This piece separates two air channels in a cover from the two cylinder bores they cross behind. It lies in a recess of the cover, flush with the cover's inner face, and the recess will follow your outline.

Datum: middle of the body's lower edge, seen from outside, across and up.

- Body side: bores of 21 mm at (±16.5, 18.5), in O-ring seats 25 mm across; passages at (±28, 32.5), in seats 7 mm across. Cover all four seats.
- Cover side: a rubber seal 6.4 mm wide follows each channel and pushes against you.
- Air crosses through 3 mm ways at (±28, 32.5), (-10, 13.5) and (10, 23.5).

The worst load is 1 MPa in a channel behind a vented bore. You have up to 3.2 mm of depth. The body can have 1.15 mm deep pockets for anything that stands proud between the bores. It must not fit the wrong way round. 3,000 a year.

A flat part with a curved outline and six holes is laser-cut from sheet, here 5052-H32. It is then faced to 2.8 mm so that it lies flush and the O-rings get their full squeeze, and tumbled so that no burr meets the rubber.

The outline reaches 13.2 mm from each bore's centre and 4 mm from each passage's, beyond the seats at 12.5 and 3.5 mm. A middle disc of 14.3 mm radius joins the two sides and backs the seal where the channels pass each other.

For the load, take a strip 6.6 mm wide across the full 25 mm of an O-ring seat, since the body's metal carries the plate only outside it. At 1 MPa its bending moment is 6.6 x 25² / 8 = 516 N mm, and the stress 516 / 8.6 = 60 MPa, far below yield.

Two M2 screws hold it, at (1.9, 29.3) and (0, 7.5). The upper one is off the middle, so the plate can't be fixed turned over.

The part in FreeCAD (millimetres):

```python
"""Passage plate."""

import math
import FreeCAD as App
import Part
from FreeCAD import Vector

BORE_Y, BORE_Z = 16.5, 18.5  # centres of the cylinder bores, across and up
PASSAGE_D, PASSAGE_Y, PASSAGE_Z = 3, 28, 32.5  # air to the far ends
M2 = (2, 0.4, 1.6)
CLEAR = {M2: 2.4}
SEAT_PLAY = 0.1
KEYHOLE_R, KEYHOLE_W, KEYHOLE_FILLET = 13, 7.6, 2
KEYHOLE_ANGLE = math.degrees(math.atan2(PASSAGE_Z - BORE_Z, PASSAGE_Y - BORE_Y))
PLATE_T = 2.8
PLATE_MIDDLE_R = 14.5
PLATE_SCREW_R = 11
PLATE_LAP = 0.4  # beyond the keyhole outline, so that the plate covers the O-rings' seats
PLATE_SCREW_ANGLES = (80, 270)  # one screw is off the middle: turned over, the plate can't be fixed
CHANNEL_RISE = 5
CHANNEL_END = 10
SIDES = (-1, 1)


def polar(radius, angle):
    return radius * math.cos(math.radians(angle)), radius * math.sin(math.radians(angle))


PLATE_SCREWS = [(x, BORE_Z + y) for x, y in (polar(PLATE_SCREW_R, a) for a in PLATE_SCREW_ANGLES)]


def point(centre, radius, angle):
    return centre + Vector(*polar(radius, angle), 0)


def arc(centre, radius, start, end):
    return Part.Arc(*[point(centre, radius, a) for a in (start, (start + end) / 2, end)]).toShape()


def keyhole(grow, waist_angle):
    """The outline round the right bore and its passage, from the lower waist to the upper one."""
    bore = Vector(BORE_Y, BORE_Z, 0)
    passage = Vector(PASSAGE_Y, PASSAGE_Z, 0)
    r, w, f = KEYHOLE_R + grow, KEYHOLE_W / 2 + grow, KEYHOLE_FILLET - grow
    t = KEYHOLE_ANGLE
    a = math.degrees(math.asin((w + f) / (r + f)))
    lower = point(bore, r + f, t - a)  # centres of the fillets
    upper = point(bore, r + f, t + a)
    return [
        arc(bore, r, 180 + waist_angle, 360 + t - a),
        arc(lower, f, t - a + 180, t + 90),
        Part.LineSegment(point(lower, f, t + 90), point(passage, w, t - 90)).toShape(),
        arc(passage, w, t - 90, t + 90),
        Part.LineSegment(point(passage, w, t + 90), point(upper, f, t - 90)).toShape(),
        arc(upper, f, t - 90, t + a - 180),
        arc(bore, r, t + a, 180 - waist_angle),
    ]


def plate_outline(grow=0.0):
    middle = Vector(0, BORE_Z, 0)
    r = PLATE_MIDDLE_R + grow
    f = KEYHOLE_FILLET - grow
    # each waist fillet touches the middle circle and a bore's circle
    from_middle = r + f
    from_bore = KEYHOLE_R + PLATE_LAP + grow + f
    m = math.degrees(math.acos((BORE_Y**2 + from_middle**2 - from_bore**2) / (2 * BORE_Y * from_middle)))
    b = math.degrees(math.acos((BORE_Y**2 + from_bore**2 - from_middle**2) / (2 * BORE_Y * from_bore)))
    right = [
        arc(point(middle, from_middle, -m), f, 180 - m, b),
        *keyhole(PLATE_LAP + grow, b),
        arc(point(middle, from_middle, m), f, -b, m - 180),
    ]
    left = [e.mirror(Vector(0, 0, 0), Vector(1, 0, 0)) for e in reversed(right)]
    top = arc(middle, r, m, 180 - m)
    bottom = arc(middle, r, 180 + m, 360 - m)
    return Part.Face(Part.Wire(right + [top] + left + [bottom]))


# from a passage, behind its own bore, to the hole into the other bore
PLATE_AIR_HOLES = [p for s in SIDES for p in ((s * PASSAGE_Y, PASSAGE_Z),
                                              (-s * CHANNEL_END, BORE_Z - s * CHANNEL_RISE))]

plate = plate_outline(-2 * SEAT_PLAY).extrude(Vector(0, 0, PLATE_T))
holes = [Part.makeCylinder(PASSAGE_D / 2, PLATE_T + 2, Vector(x, y, -1)) for x, y in PLATE_AIR_HOLES]
holes += [Part.makeCylinder(CLEAR[M2] / 2, PLATE_T + 2, Vector(x, y, -1)) for x, y in PLATE_SCREWS]
plate = plate.cut(holes)

result = plate
Part.show(result)
```
